This yoke for a DC blade pitch motor (400 a year) carries 10 mWb from each of four main poles, up to 90 N·m of brake torque, and most of 1 kW of heat into air blown in at the top and leaving at the bottom. Stations run from its front face, angles from the left through the top: shields meet it at 0 and 320 mm with Ø187 spigots 5 deep and M8 screws on Ø201 (25°, 115°, 205°, 295° in front; 0°, 90°, 180°, 270° behind); main poles on the diagonals take M8 countersunk screws, interpoles at the quarters M6, all at 66 and 194 mm. A Ø267 jacket slides over, with M6 screws at 125 mm (51°, 129°) and rearward on Ø244 (75°, 105°); brush pairs measuring 10 × 33.5 mm at 291 mm on the diagonals need access, an M24 plug sits at 279 mm, 0°, and an M12 vent at 250 mm, 270°.

Flux and heat both cross this piece, so body and fins are one sand casting with no joint between them. Ductile iron carries flux better than grey. The wall is 16.5 mm: half a pole's 5 mWb over 16.5 × 320 mm averages 0.95 T, with more directly over the poles.

The air runs round the motor, so the fins are rings: 19 of them, 22 mm high, 5 mm thick at the tip, 16 mm apart. Flats across the top leave a plenum under the blower, and an 80° channel along the bottom lets the air out. Fins are interrupted at the pole screws so that the heads can sink into the wall.

Ports of 42 mm pass each brush pair with room for fingers or pliers. Pads reach out to the jacket at its two upper screws, and two lugs at the rear take the others. Each pad is 17.5 mm wide and runs forward into the fin at 114 mm: a pad of 13 mm, centred on its screw, would stand only 1 to 2 mm behind that fin, and moulding sand cannot hold in a slit so thin and 22 mm deep. On each side the pad shuts one of the 18 gaps between the fins to the air. The bore is cut from both ends and runs out in a cast groove in the middle.

The part in FreeCAD (millimetres):

```python
"""Yoke, built with z rearward from its front face, y up and x to the left.

Stations in the program (..._AT, ..._MID, ..._END) count from the motor's flange face, 96 mm in front of the yoke's front face.
"""

import math
import FreeCAD as App
import Part
from FreeCAD import Vector

QUARTERS = (0, 90, 180, 270)
DIAGONALS = (45, 135, 225, 315)
SHEET = 1.52
PITCH = {3: 0.5, 4: 0.7, 5: 0.8, 6: 1, 8: 1.25, 10: 1.5, 12: 1.5, 20: 1.5, 24: 1.5}
SUNK_HEAD, SUNK = 2.24, 0.8  # ISO 10642 head in diameters, and how far it lies under the face
CLEAR = {3: 3.4, 4: 4.5, 5: 5.5, 6: 6.6, 8: 9}
JACKET_RELIEF = 4
TIE_R = 100.5
TIE_ANGLES = (25, 115, 205, 295)
JACKET_R = 135
JACKET_IN = JACKET_R - SHEET
TOP_SCREW_AT = 221
TOP_SCREW_ANGLES = (51, 129)
LABEL_AT = 370
RIVET_ANGLES = (23.5, 45.5)
PLUG_AT, PLUG_SEAT, PLUG_HOLE = 375, 129, 34
BAFFLE_SCREW_R = 122
BAFFLE_SCREW_ANGLES = (75, 105)
BAFFLE_LUG_W = 18
YOKE_R, YOKE_IN, YOKE_AT, YOKE_L = 110, 93.5, 96, 320
YOKE_END = YOKE_AT + YOKE_L
FIN_R = 132
FIN_FLARE = 0.9
FIN_PITCH = 16
LAND_R = JACKET_IN - 0.04  # two pads that the jacket springs onto and is screwed to; two lugs take its baffle
YOKE_FINS_AT, YOKE_FIN_TIP, PLENUM = [114 + k * FIN_PITCH for k in range(19)], 5, YOKE_R + 5
RELIEF_R, YOKE_LAND = 95, 154  # the bore's two halves run out in a narrow cast groove
SCREW_PAD_FRONT, SCREW_PAD_REAR = 11, 6.5  # from the screw; both ends lie in a fin, so that no thin slit is left to mould
AIR_CHANNEL, STUMP_R = 80, YOKE_R + 1  # for so many degrees along the bottom, and at each pole screw, the fins are only stumps
VENT_AT, VENT_SEAT, VENT_SPOT, VENT_THREAD = 346, YOKE_R - 2, 26, 10  # the housing breathes at the bottom, under the jacket
CORE_AT = 116
CORE_L = 220
CORE_MID = CORE_AT + CORE_L / 2
POLE_SCREWS = (-4 * FIN_PITCH, 4 * FIN_PITCH)
TRACK_AT = 365
TRACK_L = 44
BRUSH_MID = TRACK_AT + TRACK_L / 2
PORT_D = 42
PORT_SEAT = YOKE_R + 2
PORT_PAD = 26
ORIGIN, UP, DOWN = Vector(0, 0, 0), Vector(0, 0, 1), Vector(0, 0, -1)


def polar(r, angle, z=0):
    return Vector(r * math.cos(math.radians(angle)), r * math.sin(math.radians(angle)), z)


def section(points, start=0, turn=0):
    """Half a round piece, from (radius, station) points; the piece's z = 0 lies at the station start.

    A third number rounds that corner.
    """
    corners = [polar(p[0], turn, p[1] - start) for p in points]
    path = []
    for i, (point, corner) in enumerate(zip(points, corners)):
        if len(point) == 3:
            radius = point[2]
            back = (corners[i - 1] - corner).normalize()
            ahead = (corners[(i + 1) % len(corners)] - corner).normalize()
            half = back.getAngle(ahead) / 2
            middle = (back + ahead).normalize()
            reach = radius / math.tan(half)
            path.append((corner + back * reach, corner + middle * (radius / math.sin(half) - radius), corner + ahead * reach))
        else:
            path.append((corner,))
    edges = []
    for i, stop in enumerate(path):
        if len(stop) == 3:
            edges.append(Part.Arc(*stop).toShape())
        edges.append(Part.LineSegment(stop[-1], path[(i + 1) % len(path)][0]).toShape())
    return Part.Face(Part.Wire(edges))


def sector(inner, outer, z0, z1, first, last):
    return section([(inner, z0), (outer, z0), (outer, z1), (inner, z1)], turn=first).revolve(ORIGIN, UP, last - first)


def block(x0, x1, y0, y1, z0, z1):
    return Part.makeBox(x1 - x0, y1 - y0, z1 - z0, Vector(x0, y0, z0))


def fin(root, at, tip):
    return [(root, at - tip / 2 - FIN_FLARE, 2.5), (FIN_R, at - tip / 2), (FIN_R, at + tip / 2), (root, at + tip / 2 + FIN_FLARE, 2.5)]


def bore(at, along, d, depth, flat=False, thread=0, thread_depth=0, sink=0):
    """The room of a drilled, flat-bottomed, countersunk or tapped hole; a thread is plain at its major diameter."""
    mouth = [(thread / 2, 0), (thread / 2, thread_depth), (d / 2, thread_depth)] if thread else [(d / 2, 0)]
    if sink:
        mouth = [(sink / 2, 0), (d / 2, (sink - d) / 2)]
    profile = section([(0, 0), *mouth, (d / 2, depth), (0, depth + (0 if flat else 0.3 * d))])
    room = profile.revolve(ORIGIN, UP, 360)
    room.Placement = App.Placement(at, App.Rotation(UP, along))
    return room


def tapped(at, along, size, depth):
    return bore(at, along, round(size - PITCH[size], 1), depth + 3 * PITCH[size], False, size, depth)


def relieved(places, size, relief, depth):
    """Tapped holes at the places (point, direction), each behind a length of clearance hole."""
    return [*[bore(*place, CLEAR[size], relief) for place in places], *[tapped(*place, size, relief + depth) for place in places]]


def countersunk(at, along, size, depth):
    return bore(at, along, CLEAR[size], depth, sink=SUNK_HEAD * size + 2 * SUNK)


YOKE_INSIDE = [(YOKE_IN + 1, 0), (YOKE_IN, 1), (YOKE_IN, YOKE_LAND), (RELIEF_R, YOKE_LAND + 3)]
POLE_SCREW_SINKS = [countersunk(polar(STUMP_R, a, CORE_MID - YOKE_AT + z), polar(-1, a), size, STUMP_R - YOKE_IN + 1)
                    for angles, size in ((DIAGONALS, 8), (QUARTERS, 6)) for a in angles for z in POLE_SCREWS]
PLUG_SPOT_FACE = bore(Vector(FIN_R, 0, PLUG_AT - YOKE_AT), Vector(-1, 0, 0), PLUG_HOLE, FIN_R - PLUG_SEAT, True)
VENT_SPOT_FACE = bore(Vector(0, -STUMP_R, VENT_AT - YOKE_AT), Vector(0, 1, 0), VENT_SPOT, STUMP_R - VENT_SEAT, True)
JACKET_THREADS = [*[(polar(LAND_R, a, TOP_SCREW_AT - YOKE_AT), polar(-1, a)) for a in TOP_SCREW_ANGLES],
                  *[(polar(BAFFLE_SCREW_R, a, YOKE_L), DOWN) for a in BAFFLE_SCREW_ANGLES]]
YOKE_HOLES = [*POLE_SCREW_SINKS, *relieved(JACKET_THREADS, 6, JACKET_RELIEF, 16),
              bore(Vector(0, -VENT_SEAT, VENT_AT - YOKE_AT), Vector(0, 1, 0), 12 - PITCH[12], VENT_SEAT - YOKE_IN + 2,
                   thread=12, thread_depth=VENT_THREAD + 3),
              bore(Vector(PLUG_SEAT, 0, PLUG_AT - YOKE_AT), Vector(-1, 0, 0), 24 - PITCH[24], PLUG_SEAT - YOKE_IN + 2,
                   thread=24, thread_depth=17),
              *[bore(polar(PORT_SEAT, a, BRUSH_MID - YOKE_AT), polar(-1, a), PORT_D, PORT_SEAT - YOKE_IN + 4) for a in DIAGONALS],
              *[tapped(polar(TIE_R, a), UP, 8, 17) for a in TIE_ANGLES], *[tapped(polar(TIE_R, a, YOKE_L), DOWN, 8, 17) for a in QUARTERS]]


def strip_along(angle, inner, outer, half, start, end):
    """A block on the yoke between two stations."""
    return block(inner, outer, -half, half, start - YOKE_AT, end - YOKE_AT).rotated(ORIGIN, UP, angle)


def baffle_lugs():
    """Two drafted lugs behind the last fin, faced with the yoke's end."""
    start, half = YOKE_FINS_AT[-1], BAFFLE_LUG_W / 2
    ring = section([(YOKE_R - 1, start), (FIN_R, start), (FIN_R, YOKE_END), (YOKE_R - 1, YOKE_END)], YOKE_AT, 270).revolve(ORIGIN, UP, 360)
    lugs = []
    for x in (polar(BAFFLE_SCREW_R, a).x for a in BAFFLE_SCREW_ANGLES):
        points = [Vector(x - half - 2, YOKE_IN, 0), Vector(x + half + 2, YOKE_IN, 0), Vector(x + half, FIN_R, 0), Vector(x - half, FIN_R, 0)]
        lug = Part.Face(Part.makePolygon(points + points[:1])).extrude(UP * YOKE_L)
        lugs.append(lug.common(ring))
    return lugs


def finned_barrel():
    """The yoke's outside. Flats on the fins make a plenum under the blower; the air leaves by the channel along the bottom."""
    fins = [p for at in YOKE_FINS_AT for p in fin(YOKE_R, at, YOKE_FIN_TIP)]
    profile = section([(0, YOKE_AT), (YOKE_R, YOKE_AT), *fins, (YOKE_R, YOKE_END), (0, YOKE_END)], YOKE_AT, 270)
    barrel = profile.revolve(ORIGIN, UP, 360)

    gaps = []
    for z in (CORE_MID - YOKE_AT + offset for offset in POLE_SCREWS):
        for a in (*QUARTERS, *DIAGONALS):
            gaps.append(sector(STUMP_R, JACKET_R, z - FIN_PITCH / 2, z + FIN_PITCH / 2, a - 6, a + 6))
    gaps.append(sector(STUMP_R, JACKET_R, 0, YOKE_L, 270 - AIR_CHANNEL / 2, 270 + AIR_CHANNEL / 2))
    gaps.append(block(-FIN_R, FIN_R, PLENUM, JACKET_R, YOKE_FINS_AT[0] + FIN_PITCH / 2 - YOKE_AT, YOKE_FINS_AT[-1] - FIN_PITCH / 2 - YOKE_AT))
    barrel = barrel.cut(gaps).removeSplitter()

    pads = [sector(YOKE_R - 1, LAND_R, TOP_SCREW_AT - YOKE_AT - SCREW_PAD_FRONT, TOP_SCREW_AT - YOKE_AT + SCREW_PAD_REAR, a - 4, a + 4)
            for a in TOP_SCREW_ANGLES]
    pads += baffle_lugs()
    pads.append(Part.makeCylinder(PLUG_HOLE / 2 + 4, PLUG_SEAT + 1.5 - YOKE_IN - 6, Vector(YOKE_IN + 6, 0, PLUG_AT - YOKE_AT), Vector(1, 0, 0)))
    pads += [strip_along(a, YOKE_IN + 6, PORT_SEAT, PORT_PAD, BRUSH_MID - PORT_PAD, BRUSH_MID + PORT_PAD) for a in DIAGONALS]
    barrel = barrel.fuse(pads).removeSplitter()

    clearances = [strip_along(a, PORT_SEAT, JACKET_R, PORT_PAD, BRUSH_MID - PORT_PAD, YOKE_END) for a in DIAGONALS]
    clearances.append(strip_along(RIVET_ANGLES[0], FIN_R - 5, JACKET_R, 5, LABEL_AT - FIN_PITCH / 2, YOKE_END))  # lets the jacket slide off with its rivets
    return barrel.cut(clearances)


yoke = finned_barrel()
inside = section([(0, 0), *YOKE_INSIDE, *[(r, YOKE_L - z) for r, z in YOKE_INSIDE[::-1]], (0, YOKE_L)], turn=270)
yoke = yoke.cut(inside.revolve(ORIGIN, UP, 360))
yoke = yoke.cut([PLUG_SPOT_FACE, VENT_SPOT_FACE, *YOKE_HOLES])

result = yoke.removeSplitter()
Part.show(result)
```
